- Carries an air cylinder's thrust from the piston to the load.
- Datum: the shoulder behind the front thread, distances backwards.
- Load: a fork on M12 x 1.25, 24 mm long ahead of the shoulder, locked by a nut. The rod must be held with a spanner meanwhile.
- Cap, retracted: boss ends at 8.5 mm, wiper at 9.8 mm, 16.015 mm bush from 22 to 38 mm. The cap is slid on over the front.
- Piston stack: 56 mm long, bore 12 mm, its front end at 141 mm. A nut with 14 mm of M10 x 1.25 thread clamps it with 9 kN.
- Loads at 10 bar: 1,257 N push, 1,056 N pull; 30 N sideways at the tip.
- 101 mm strokes at 0.5 m/s through a lip seal; dust and splashes.
- 8,000 a year.

The seal needs a hard, smooth surface, and that can be bought: C45 bar, ground to 16 f7, hard chromed and polished. I only turn, thread and mill the ends. At 15.975 mm it has 0.04 mm of play in the bush.

Six flats, 13 mm across and 6 mm long, take the spanner. With a 1.2 mm taper behind them they end at 7.2 mm, short of the wiper even when retracted. That taper also opens the seal when the cap is slid on.

At 141 mm the rod steps down to 11.97 mm, which leaves a 2 mm shoulder for the stack. This tail is 55 mm long, 1 mm less than the stack, so the nut clamps the stack and never the tail.

The M10 stud is 15 mm long. Its 8.2 mm relief is the weakest section: (9,000 + 1,056) / 52.8 = 190 N/mm² in tension, which C45 bears. A centre hole in the stud's end supports turning.

CAD program (OpenSCAD, mm):

```openscad
// Piston rod.

$fn = 96;

STROKE = 100;
ROD = 16;
LENGTH = 105 + STROKE;
TRAVEL = STROKE + 1;  // the middle of the stroke's tolerance, +2/0
ROD_OUT = 30;  // cap face to rod shoulder
NOSE = 12;
NOSE_LENGTH = 24;
CAP = 27;
SPIGOT_LENGTH = 8;
BARREL = LENGTH - 2 * CAP;
BUMPER_THICK = 3;
PISTON = BARREL - 2 * SPIGOT_LENGTH - TRAVEL - 2 * BUMPER_THICK;
HALF = PISTON / 2;
TAIL = 12;
PLUNGER_LENGTH = 28;
ROD_D = ROD - 0.025;  // f7: the bar is bought ground, hard chromed and polished
FLATS = 13;
FLATS_ROUND = 14.8;
FLATS_LENGTH = 6;
ROD_LEAD = 1.2;
ROD_CHAMFER = 1;
CENTRE_DEPTH = 2.5;
NOSE_ROUND = 2;
NOSE_RELIEF = [10.2, 2.5];  // diameter, length
TAIL_D = TAIL - 0.03;
TAIL_LENGTH = PLUNGER_LENGTH + PISTON - 1;
STUD = 10;
STUD_LENGTH = 15;
STUD_RELIEF = [8.2, 2.5];  // diameter, length
PISTON_X = -LENGTH + CAP + SPIGOT_LENGTH + BUMPER_THICK + HALF;
ROD_LENGTH = ROD_OUT - (PISTON_X + HALF + PLUNGER_LENGTH);
TAIL_END = -ROD_LENGTH - TAIL_LENGTH;
ROD_END = TAIL_END - STUD_LENGTH;
eps = 0.01;

// The turned shape: half section as [radius, z], from the stud up to the nose.
module turned() {
    rotate_extrude()
        polygon(concat(
            [
                // centre hole
                [0, ROD_END + CENTRE_DEPTH],
                [CENTRE_DEPTH * tan(30), ROD_END],
                // stud and its relief
                [STUD / 2 - ROD_CHAMFER, ROD_END],
                [STUD / 2, ROD_END + ROD_CHAMFER],
                [STUD / 2, TAIL_END - STUD_RELIEF[1]],
                [STUD_RELIEF[0] / 2, TAIL_END - STUD_RELIEF[1]],
                [STUD_RELIEF[0] / 2, TAIL_END],
                // tail
                [TAIL_D / 2 - ROD_CHAMFER, TAIL_END],
                [TAIL_D / 2, TAIL_END + ROD_CHAMFER],
                [TAIL_D / 2, -ROD_LENGTH],
                // rod, with the lead up to the flats
                [ROD_D / 2, -ROD_LENGTH],
                [ROD_D / 2, -FLATS_LENGTH - ROD_LEAD],
                [FLATS_ROUND / 2, -FLATS_LENGTH],
                [FLATS_ROUND / 2, 0],
                // nose and its relief
                [NOSE_RELIEF[0] / 2, 0],
                [NOSE_RELIEF[0] / 2, NOSE_RELIEF[1]],
                [NOSE / 2, NOSE_RELIEF[1]]
            ],
            [for (a = [0 : 7.5 : 90])
                [NOSE / 2 - NOSE_ROUND + NOSE_ROUND * cos(a),
                 NOSE_LENGTH - NOSE_ROUND + NOSE_ROUND * sin(a)]],
            [[0, NOSE_LENGTH]]
        ));
}

// What the spanner flats take off the rod.
module flats() {
    translate([0, 0, -FLATS_LENGTH])
        linear_extrude(FLATS_LENGTH + eps)
            difference() {
                circle(d = ROD);
                circle(r = FLATS / 2 / cos(30), $fn = 6);
            }
}

difference() {
    turned();
    flats();
}
```
